Three idler gears in a robot's wrist each turn on a fixed post, 4,500 posts a year. Datum: the machined boss that the post stands on, heights outward.

- Boss: 36 mm across, with a centring recess of 16 mm, 3.5 mm deep, and an M8 thread at its floor.
- Bearing in the gear: 20 x 47 x 14 mm, its inner ring from 8 to 22 mm high. The ring must be clamped.
- The gear's hub begins 2 mm above the boss, with a 47 mm bore.
- A washer, 24 mm across, and one M8 screw go on from the open side, the only side with access.
- Load: 1.1 kN across the bearing at peak, either way.
- The room is filled with grease.

One screw has to hold both post and bearing, so the post is a sleeve with a 9 mm hole right through. It is turned from C45 in one simple profile.

A foot of 15.96 mm, 3 mm long, centres it in the recess without touching the floor. A 26 mm collar stands on the boss and lifts the bearing to 8 mm. It carries the inner ring only, and stays well inside the gear's bore.

The 20 mm journal is 13.7 mm long, 0.3 mm shorter than the ring, so the washer presses on the ring.

The gear's teeth stand from 8 to 24 mm above the boss, so its force acts at 16 mm: 1,100 x 0.016 = 17.6 N m. To keep the 26 mm collar from tipping over, the screw needs 17.6 / 0.013 = 1.4 kN, a small part of what an M8 gives.

CAD program (build123d, mm):

```python
"""Idler post. It stands along z, outward up; the boss's face is at z = 122 (POST_Y)."""

import math
from typing import NamedTuple
from build123d import *

class Round(NamedTuple):
    """A turned piece. From start upward, each step is (diameter, up to z); a cone adds its last diameter."""
    outside: list
    inside: list = []
    start: float = 0
    edge: float = 0.5


class Bore(NamedTuple):
    """A round seat or face, cut from top down to floor round a cored hole, or round an island that stays.
    Seats that are in line are only roughed from their own sides, and finished together."""
    name: str
    on: Plane
    d: float
    floor: float
    top: float
    cored: float = 0
    island: float = 0
    lead: float = 0
    in_line: bool = False


class Pocket(NamedTuple):
    """A flat floor in its plane, w by h with corners of radius r, cleared up to top."""
    name: str
    on: Plane
    w: float
    h: float
    top: float
    r: float = 25


SCREWS = {3: (0.5, 3.4, 6.5, 5.5, 2.5), 4: (0.7, 4.5, 8, 7, 3), 5: (0.8, 5.5, 10, 8.5, 4), 6: (1, 6.6, 11, 10, 5),
          8: (1.25, 9, 15, 13, 6), 10: (1.5, 11, 18, 16, 8), 12: (1.75, 13.5, 20, 18, 10),
          16: (2, 17.5, 26, 24, 14), 20: (2.5, 22, 40, 30, 17)}
BORED = 19  # turned holes from this size are bored and chamfered, smaller ones only drilled
TAP_RUNOUT = 2  # pitches of core hole under a blind thread


def four(u, v):
    return [(u, v), (-u, v), (-u, -v), (u, -v)]


def oblong(w, h, r, u=0, v=0):
    return [(u + a, v + b, r) for a, b in four(w / 2, h / 2)]


SLIP = 0.04  # play of a spigot in a bored seat, taken off the shaft
POST_Y = 122
IDLER_POST = Round([(16 - SLIP, POST_Y), (26, 130), (20, 143.7)], [(9, 143.7)], POST_Y - 3)


def outline(corners, on=Plane.XY):
    """A face through corners (u, v, radius), which looks along the plane's normal."""
    if sum(a[0] * b[1] - a[1] * b[0] for a, b in zip(corners, corners[1:] + corners[:1])) < 0:
        corners = corners[::-1]
    points, bends = [Vector(u, v) for u, v, _ in corners], []
    for k, (here, (_, _, r)) in enumerate(zip(points, corners)):
        back, ahead = (points[k - 1] - here).normalized(), (points[(k + 1) % len(points)] - here).normalized()
        half = math.radians(back.get_angle(ahead)) / 2
        leg, crown = r / math.tan(half), r / math.sin(half) - r
        bends.append([here + back * leg, here + (back + ahead).normalized() * crown, here + ahead * leg] if r else [here])
    edges = []
    for bend, following in zip(bends, bends[1:] + bends[:1]):
        if len(bend) == 3:
            edges.append(Edge.make_three_point_arc(*bend))
        edges.append(Edge.make_line(bend[-1], following[0]))
    return on * Face(Wire(edges))


def prism(corners, on, low, high, edge=0):
    """An outline drawn out square between two heights over its plane, with both rims rounded."""
    with BuildPart() as body:
        extrude(outline(corners, on.offset(low)), high - low)
        if edge:
            fillet(body.faces().filter_by(on).edges(), edge)
    return body.part


def spun(corners, on=Plane.XY):
    """A half section (radius, height, fillet) revolved about the plane's normal."""
    return Solid.revolve(outline(corners, Plane(on.origin, on.x_dir, -on.y_dir)), 360, Axis(on.origin, on.z_dir))


def contour(steps, start):
    """The points (radius, z) along a list of steps."""
    points = []
    for d, end, *last in steps:
        points += [(d / 2, start), ((last or [d])[0] / 2, end)]
        start = end
    return points


def half_section(shape):
    """The outline (radius, z) of a turned piece, with its outside corners chamfered."""
    inside = shape.inside or [(0, shape.outside[-1][1])]
    corners = [Vector(p) for p in contour(shape.outside, shape.start) + contour(inside, shape.start)[::-1]]
    corners = [p for k, p in enumerate(corners) if p != corners[k - 1]]
    points = []
    for k, here in enumerate(corners):
        back, ahead = corners[k - 1] - here, corners[(k + 1) % len(corners)] - here
        drilled = any(2 * here.X == d < BORED for d, *_ in inside)
        broken = not drilled and ahead.cross(back).Z > 0 and min(back.length, ahead.length) > 2 * shape.edge > 0
        points += [here + way.normalized() * shape.edge for way in (back, ahead)] if broken else [here]
    return [(p.X, p.Y) for p in points]


def pitch_of(holes):
    return holes.fine or SCREWS[holes.d][0]


def waste(cut):
    """The solids that a machined feature takes away."""
    if isinstance(cut, Pocket):
        return [prism(oblong(cut.w, cut.h, min(cut.r, cut.h / 2 - 0.01)), cut.on, 0, cut.top)]
    if isinstance(cut, Bore):
        inner, r = cut.island / 2, cut.d / 2
        mouth = [(r, -cut.lead, 0), (r + cut.lead + cut.top, cut.top, 0)] if cut.lead else [(r, cut.top, 0)]
        return [spun([(inner, cut.floor, 0), (r, cut.floor, 0), *mouth, (inner, cut.top, 0)], cut.on)]
    steps = [(cut.d, 0)] * bool(cut.d) + [(cut.sink_d, cut.sink)] * bool(cut.sink)
    bottom = -cut.depth
    if cut.kind == "stepped":
        steps[:1] = [(cut.d, 0.3 * (cut.d - cut.sink_d)), (cut.d, 0, cut.sink_d)]
    if "tap" in cut.kind and not cut.through:
        steps.insert(0, (cut.d - pitch_of(cut), bottom))
        bottom -= TAP_RUNOUT * pitch_of(cut)
    half = [(r, z, 0) for r, z in dict.fromkeys([(0, bottom), *contour(steps, bottom), (0, cut.sink)])]
    return [spun(half, Plane(cut.on.from_local_coords(spot), cut.on.x_dir, cut.on.z_dir)) for spot in cut.spots]


def machine(cuts):
    """Takes the features off the part that is being built."""
    for cut in cuts:
        add(waste(cut), clean=cut is cuts[-1], mode=Mode.SUBTRACT)


shape = IDLER_POST
cuts = ()

with BuildPart() as piece:
    with BuildSketch(Plane.XZ):
        Polygon(*half_section(shape), align=None)
    revolve(axis=Axis.Z)
    machine(cuts)

result = piece.part
```
